The turret turns a palletizing arm about a vertical axis and carries its shoulder. Datum: that axis and the lower reducer's output face, z = 0; x forward, near side −y; mm.

- Reducer: rim 322, ten M16 on 240, 30° apart from −135° to 135°, dowel 8 at x 142. Its 186 gear reaches z 38; a 70 tube and a 50 cable bundle rise on the axis.
- Turning motor: x −120, seat z 76, pilot 114.3, four M12 on 200. Its 62 pinion and end screw reach down to z 6.
- Shoulder axis: x 255, z 290. Reducer seat y −70, pilot 250, 24 M10 on 276. Motor seat y 5, same flange.
- Two buffers, 80 x 50 x 100, 198 from the shoulder axis at 166° and 284°, y −74 to −124; 1,720 J.
- Stop post: 46, x 214, 24 kN unbent; it takes 1,800 J by bending, and its seat must hold it meanwhile.
- Tray beam: y −296, M16 at (x, z) −120, 25; −127, 60; −93, 60; −164, 43.
- M8 at z 76: guards x −95, −45, y ±108; tray x −132, −88, y −246, −226.
- Peak 8,000 N m. Grease-tight. 300 yearly.

One piece has to hold two gear drives square to each other and take stop blows, so I cast it in ductile iron, which is stiff and tough. At 300 a year a sand pattern pays.

It is cast on its side and parted on the plane y = 0, so the shoulder drum and its two wells draw straight out. One core forms the gear room. Its roof lies at z = 44, 6 mm above the gear, and is bored for the tube.

The shoulder's reducer and motor share one drum of 306 mm, with their seats 75 apart, which keeps them coaxial. The buffers stand on a boss cast onto the neck that carries the drum. Above the motor pad, a way of 80 mm is cut on the axis for the cable bundle.

The tray beam sits far out, so a horn reaches to y = −296. A second core hollows it from below to avoid a heavy lump, leaving an end wall of about 40 mm for the M16 threads. The stop post's seat is 70 deep, with a set screw from the front.

The model, in build123d:

```python
"""Turret."""

import functools
import math
from build123d import *

PEDESTAL_H = 300
J2_AHEAD, J2_HIGH = 255, 530
NIP = 0.02
LEAD_IN = 0.8
DOWELS, DOWEL_PLAY = {6: (16, 8), 8: (20, 11)}, 0.2  # diameter: length, pressed length; a spigot centres each joint, the dowel only clocks it
DRAFT, STOCK = 1.2, 3
PLUG_D = 10
PLUG_SEAT = 18
GAUGE_D, GAUGE_DEEP = 6, 8
TOP, BOTTOM = (Align.CENTER, Align.CENTER, Align.MAX), (Align.CENTER, Align.CENTER, Align.MIN)
FLIP = Rot(180, 0, 0)
ALONG_X = Rot(0, 90, 0)
NEAR, FAR = Rot(90, 0, 0), Rot(-90, 0, 0)


def polar(r, angle, centre=(0, 0)):
    return (centre[0] + r * math.cos(math.radians(angle)), centre[1] + r * math.sin(math.radians(angle)))


def ring(r, count, start=0.0, centre=(0, 0)):
    return [polar(r, start + 360 * k / count, centre) for k in range(count)]


def grid(xs, ys):
    return [(x, y) for x in xs for y in ys]


def flipped(points):
    return [(x, -y) for x, y in points]


def up(z):
    return Pos(0, 0, z)


BIG_MOTOR = dict(square=180, pilot=114.3, circle=200, screw=12, flange=18, shaft=35, reach=58, key=(10, 32), seal="Main motor", oil_seal=(40, 55, 8), stator=150, brake=55, cap=(104, 28), rotor=(92, 90), sockets=((0, 13), (0, 37)))
MOTOR_SPIGOT = 4


def motor_holes(motor, centre=(0, 0)):
    return ring(motor["circle"] / 2, 4, 45, centre)


DRUM_H = 155
STOP_R = 214
POST_SHANK = 46
POST_DEEP = 70
POST_GROOVE_Z = 35
POST_GROOVE_D = 42
POST_SCREW_L = 20
J2_STOP = dict(inner=158, buffer=(80, 50, 100), joules=2200, top=124, draft=DRAFT, spread=59, relief=0, lead=22, at=225, lug=-12.5, tail=238, gauge=(168, 14))
STOP_END = 25
BUFFER_TAP = 20
J1_CARRIER = 322
J1_FACE = 85
J1_CARRIER_SCREWS, J1_DOWEL = [polar(120, a) for a in range(-135, 136, 30)], (142, 0)
SPUR_MODULE = 2
J1_GEAR_TEETH = 91
J1_PINION_TEETH = 29
J1_MOTOR_X = -SPUR_MODULE * (J1_GEAR_TEETH + J1_PINION_TEETH) / 2
TUBE_D = 70
SUMP_Z = 108
SUMP_T = 12
TURRET_Z = PEDESTAL_H + DRUM_H + J1_FACE
DECK_R, DECK_UNDER, DECK_H, DOME_R, DOME_H, PAD_H = 178, -5, 44, 114, 56, 76
PAD_X, PAD_HALF = (-218, -22), 140
HORN_X, HORN_Y, HORN_UNDER, BEAM_BOLT = (-184, -70), -296, 2, (-164, 43)
HORN_WALL, HORN_POCKET_Y, HORN_ROOF = 34, (-256, -156), 28  # the horn is cored out from below
J2_Z = PEDESTAL_H + J2_HIGH - TURRET_Z
J2_DRUM_R, J2_SEAT, J2_MOTOR_SEAT, J2_WELL_R, J2_DRUM_FAR = 153, 70, 5, 130, 52
GEAR_ROOM_H = 44
GUARD_Y = 134
GUARD_SCREWS = grid((-95, -45), (GUARD_Y - 26,))
TWIST_L = 500
BUNDLE_WAY = 80
TRAY_SCREWS = grid((-132, -88), (-246, -226))
TURRET_PLUGS, TURRET_PLUG_Z = [(6, 84), (42, 74)], 53  # the grease's inlet and a vent
J2_PLUGS = ring(106, 2, 90)  # the grease's inlet and a vent; it leaves through the lower arm, on the axis
STOP_BOSS = Pos(J2_AHEAD, 0, J2_Z) * NEAR * Rot(0, 0, J2_STOP["at"])
BOSS_GAUGE = STOP_BOSS * Pos(*polar(*J2_STOP["gauge"]), J2_STOP["top"])
POST_SEAT = Pos(STOP_R, 0, DECK_UNDER) * FLIP
POST_LOCK = Pos(STOP_R + POST_GROOVE_D / 2 + POST_SCREW_L, 0, DECK_UNDER + POST_GROOVE_Z) * ALONG_X
TURRET_GAUGE = Pos(0, -DECK_R, DECK_H / 2) * NEAR
J2_PILOT = 250
J2_CASE_R, J2_FIRST_HOLE = 138, 5
J2_CASE_SCREWS = ring(J2_CASE_R, 24, J2_FIRST_HOLE)
CLAMP_W = 18
BUNDLE_Z = PEDESTAL_H + SUMP_Z - SUMP_T + TWIST_L + CLAMP_W / 2 - TURRET_Z
BRACKET_XS = (-110, 230)
BRACKET_BOLTS = [(-10, 25), (-17, 60), (17, 60)]


def drill(place, points, d, depth):
    """Holes from the plane of place, into its -z."""
    with Locations(*[place * Pos(*p) for p in points]):
        Cylinder(d / 2, depth, align=TOP, mode=Mode.SUBTRACT)


def bore(place, d, depth):
    """A fitting bore with its lead-in."""
    with Locations(place):
        Cylinder(d / 2, depth, align=TOP, mode=Mode.SUBTRACT)
        Cone(d / 2, d / 2 + LEAD_IN, LEAD_IN, align=TOP, mode=Mode.SUBTRACT)


def face_off(place, d, high=30, inner=0):
    """Takes away what stands above the plane of place, in a circle or ring."""
    add(place * turned([(d, 0, high)], [(inner, 0, high)] if inner else [], 0), mode=Mode.SUBTRACT)


def skim(place, length, width, high=30):
    """Takes away what stands above the plane of place, in a rectangle."""
    with Locations(place):
        Box(length, width, high, align=BOTTOM, mode=Mode.SUBTRACT)


def dowel_hole(place, at, d, loose=False, play=DOWEL_PLAY):
    """The hole that a dowel is pressed into, or the one that it enters."""
    length, pressed = DOWELS[d]
    drill(place, [at], *((d + play, length - pressed + 1) if loose else (d - NIP, pressed)))


def gauge_holes(*places):
    for place in places:
        drill(place * up(1), [(0, 0)], GAUGE_D, GAUGE_DEEP + 1)


def contour(steps, edge, sign):
    """(r, z) along steps (d, z0, z1) or tapers (d0, d1, z0, z1), with the edges that stand out broken."""
    spans = [(s[0] / 2, s[-3] / 2, s[-2], s[-1]) for s in steps]
    points = []
    for k, (r0, r1, z0, z1) in enumerate(spans):
        before = sign * (r0 - spans[k - 1][1]) if k else math.inf
        after = sign * (r1 - spans[k + 1][0]) if k + 1 < len(spans) else math.inf
        start = [(r0 - sign * edge, z0), (r0, z0 + edge)] if edge and r0 and r0 == r1 and before > 2.5 * edge else [(r0, z0)]
        end = [(r1, z1 - edge), (r1 - sign * edge, z1)] if edge and r1 and r0 == r1 and after > 2.5 * edge else [(r1, z1)]
        points += [p for p in start + end if not points or p != points[-1]]
    return points


def contours(outside, inside=(), edge=0.5):
    """The outer and the inner contour of a round piece; a bore of 0 is solid metal."""
    return contour(outside, edge, 1), contour(inside or [(0, outside[0][-2], outside[-1][-1])], edge, -1)


def revolved(points):
    with BuildPart() as part:
        with BuildSketch(Plane.XZ):
            Polygon(*points, align=None)
        revolve(axis=Axis.Z)
    return part.part


def turned(outside, inside=(), edge=0.5):
    outer, inner = contours(outside, inside, edge)
    return revolved(outer + inner[::-1])


def outline(points, radius=0):
    """A polygon with rounded corners; a third number gives a corner its own radius."""
    turn = sum(a[0] * b[1] - b[0] * a[1] for a, b in zip(points, [*points[1:], points[0]]))
    with BuildSketch() as sketch:
        Polygon(*[p[:2] for p in (points if turn > 0 else points[::-1])], align=None)
        for p in points:
            if r := p[2] if len(p) > 2 else radius:
                fillet(sketch.vertices().sort_by_distance((p[0], p[1], 0))[0], r)
    return sketch.face()


def rectangle(x0, x1, y0, y1, radius=0):
    return outline([(x0, y0), (x1, y0), (x1, y1), (x0, y1)], radius)


def fanned(points, angle):
    """The points turned by the angle, and then their mirror image about x."""
    half = [polar(math.hypot(x, y), math.degrees(math.atan2(y, x)) + angle) for x, y in points]
    return half + flipped(half)[::-1]


def stop_outline(stop):
    """Of the stop's boss: about the shoulder axis, its middle on +x."""
    inner, (width, _, length) = stop["inner"], stop["buffer"]
    with BuildSketch() as sketch:
        add(outline(fanned([(0.8 * inner, -length / 2), (inner + width, -length / 2), (inner + width - stop["relief"], -length / 2 - STOP_END)], stop["spread"])))
        Circle(inner, mode=Mode.SUBTRACT)
        fillet(sketch.vertices(), 2)
    return sketch.face()


def buffer_seats(stop):
    """On the two ends of the stop's boss."""
    width, high, length = stop["buffer"]
    return [Rot(0, 0, s * stop["spread"]) * Pos(stop["inner"] + width / 2, -s * length / 2, stop["top"]) * Rot(s * stop["draft"], 0, 0) * up(-high / 2) * Rot(-90 * s, 0, 0) for s in (-1, 1)]


def widened(face, by):
    return Face(face.outer_wire().offset_2d(by))


def disc(r, centre=(0, 0)):
    return Face(Wire.make_circle(r)).moved(Pos(*centre))


def slab(face, z0, z1, draft=0):
    """The face drawn from z0 to z1, narrowing by the draft."""
    start = face.moved(up(z0))
    if z1 < z0:
        start = Face(start.wrapped.Complemented())
    return Solid.extrude_taper(start, (0, 0, z1 - z0), draft) if draft else Solid.extrude(start, (0, 0, z1 - z0))


def drafted(face, z0, z1, mid=0):
    """Both halves of a cast prism that is parted at mid."""
    return [slab(face, mid, z, DRAFT) for z in (z0, z1) if z != mid]


def roofed(face, z0, z1, reach=200):
    """The face drawn from z0 to z1, with draft on both flat sides away from the plane y = 0."""
    fall = reach * math.tan(math.radians(DRAFT))
    with BuildPart() as part:
        add(slab(face, z0 - 5, z1 + 5))
        add(Plane.YZ.location * slab(outline([(0, z0), (reach, z0 + fall), (reach, z1 - fall), (0, z1), (-reach, z1 - fall), (-reach, z0 + fall)]), -reach, reach), mode=Mode.INTERSECT)
    return part.part


def cone(r, z0, z1, centre=(0, 0), draft=DRAFT):
    """A cast boss of r at z0, narrowing toward z1."""
    tip = r - abs(z1 - z0) * math.tan(math.radians(draft))
    return Solid.make_cone(r, tip, abs(z1 - z0), Plane((*centre, z0), x_dir=(1, 0, 0), z_dir=(0, 0, z1 - z0)))


def softened(solid, radius, axis=Axis.Z, end=-1):
    """The solid with the edges of its first or last face rounded."""
    return solid.fillet(radius, solid.faces().sort_by(axis)[end].outer_wire().edges())


@functools.cache
def turret_skin():
    """Parted on the plane y = 0."""
    under = DECK_UNDER - 5.5
    hub = (J2_AHEAD, J2_Z)
    with BuildPart() as part:
        add([roofed(disc(DECK_R), under, DECK_H), roofed(disc(DOME_R), 20, DOME_H)])
        prisms = drafted(rectangle(*PAD_X, under + 0.5, PAD_H + STOCK + 2, 6), -PAD_HALF, PAD_HALF)
        prisms += drafted(rectangle(*HORN_X, HORN_UNDER, PAD_H + STOCK + 5, 10), 0, STOCK - HORN_Y)
        prisms += drafted(outline([(62, under + 2, 4), (252, under + 2, 6), (256, 86, 60), (345, 190, 10), (125, 300, 10), (100, 90, 60), (62, 50, 4)]), -J2_DRUM_FAR + 4, J2_SEAT - 4)
        prisms += [cone(J2_DRUM_R, 0, J2_SEAT + STOCK, hub), softened(cone(J2_DRUM_R, 0, -J2_DRUM_FAR, hub), 4, end=0)]
        prisms += [slab(rectangle(80, 125, 215, 272, 4), 0, J2_SEAT - 6, DRAFT)]
        add([NEAR * p for p in prisms])
        add(STOP_BOSS * slab(widened(stop_outline(J2_STOP), J2_STOP["top"] * math.tan(math.radians(DRAFT))), 0, J2_STOP["top"], DRAFT))
        pocket = outline([(118, 45), (178, 45), (180, 84), (230, 84), (256, 120), (166, 150, 30), (132, 198, 6)], 10)
        beside_boss = outline([(118, 45), (178, 45), (178, 90), (125, 143, 6)], 10)
        hollows = [cone(J2_PILOT / 2 - STOCK, J2_SEAT + 5, 35, hub), cone(J2_WELL_R, -J2_DRUM_FAR - 2, -J2_MOTOR_SEAT - STOCK, hub, 3),
                   softened(slab(beside_boss, J2_SEAT, 20, 2), 3, end=0), softened(slab(pocket, -J2_DRUM_FAR, -1, 2), 3)]
        add([NEAR * h for h in hollows], mode=Mode.SUBTRACT)
    return part.part


@functools.cache
def turret_room():
    """The core of the J1 gear room and the cable way, with its prints."""
    half = [(-204, 56), (-176, 56), (-176, 86), (-204, 86), (-204, 128), (-56, 128), (-56, 104), (-104, 104), (-104, 48), (-70, 48)]
    with BuildPart() as part:
        add(softened(cone(103, -45, GEAR_ROOM_H), 6))
        add(slab(outline(half + flipped(half)[::-1], 7), 12, 54))
        add(softened(cone(35, -45, 20, (J1_MOTOR_X + 2, 0)), 4))
        add(cone(TUBE_D / 2 - STOCK, 30, PAD_H + 35))
    return part.part


@functools.cache
def horn_pocket():
    """The core under the horn."""
    return softened(slab(rectangle(HORN_X[0] + HORN_WALL, HORN_X[1] - HORN_WALL, *HORN_POCKET_Y, 12), DECK_UNDER, PAD_H - HORN_ROOF, DRAFT), 8)


def shifted(points, by):
    return [(x + by[0], y + by[1]) for x, y in points]


REAR_BOLTS, FRONT_BOLTS = [shifted(BRACKET_BOLTS, (x, 0)) for x in BRACKET_XS]

with BuildPart() as part:
    add(turret_skin())
    add([turret_room(), horn_pocket()], mode=Mode.SUBTRACT)
    skim(up(DECK_UNDER) * FLIP, 700, 700)
    bore(up(DECK_UNDER) * FLIP, J1_CARRIER, -DECK_UNDER)
    drill(FLIP, flipped(J1_CARRIER_SCREWS), 16, 34)
    dowel_hole(FLIP, J1_DOWEL, 8)
    bore(POST_SEAT, POST_SHANK, POST_DEEP)
    drill(POST_LOCK, [(0, 0)], 8, POST_SCREW_L)
    for seat in buffer_seats(J2_STOP):
        drill(STOP_BOSS * seat * up(1), [(0, 0)], 8, BUFFER_TAP + 1)
    gauge_holes(TURRET_GAUGE, BOSS_GAUGE)
    bore(up(GEAR_ROOM_H) * FLIP, TUBE_D, 60)
    face_off(up(PAD_H), BUNDLE_WAY, BUNDLE_Z - PAD_H)
    skim(Pos(sum(PAD_X) / 2, 0, PAD_H), 210, 600)
    motor = Pos(J1_MOTOR_X, 0, PAD_H)
    bore(motor, BIG_MOTOR["pilot"], MOTOR_SPIGOT + 2)
    drill(motor, [(0, 0)], 66, 24)
    drill(motor, motor_holes(BIG_MOTOR), 12, 28)
    drill(up(PAD_H), GUARD_SCREWS + flipped(GUARD_SCREWS) + TRAY_SCREWS, 8, 18)
    drill(up(TURRET_PLUG_Z + 8), TURRET_PLUGS, PLUG_SEAT, 8)
    drill(up(TURRET_PLUG_Z), TURRET_PLUGS, PLUG_D, 14)
    near = Pos(J2_AHEAD, -J2_SEAT, J2_Z) * NEAR
    face_off(near, 2 * J2_DRUM_R + 6)
    bore(near, J2_PILOT, 37)
    drill(near, J2_CASE_SCREWS, 10, 26)
    horn = Pos(0, HORN_Y, 0) * NEAR
    skim(horn * Pos(sum(HORN_X) / 2, PAD_H / 2), 140, 100)
    drill(horn, REAR_BOLTS + [BEAM_BOLT], 16, 32)
    far = Pos(J2_AHEAD, J2_MOTOR_SEAT, J2_Z) * FAR
    face_off(far, 240, 10)
    bore(far, BIG_MOTOR["pilot"], MOTOR_SPIGOT + 2)
    drill(far, [(0, 0)], 70, 45)
    drill(far, J2_PLUGS, PLUG_D, 45)
    drill(far, motor_holes(BIG_MOTOR), 12, 28)

result = part.part
```
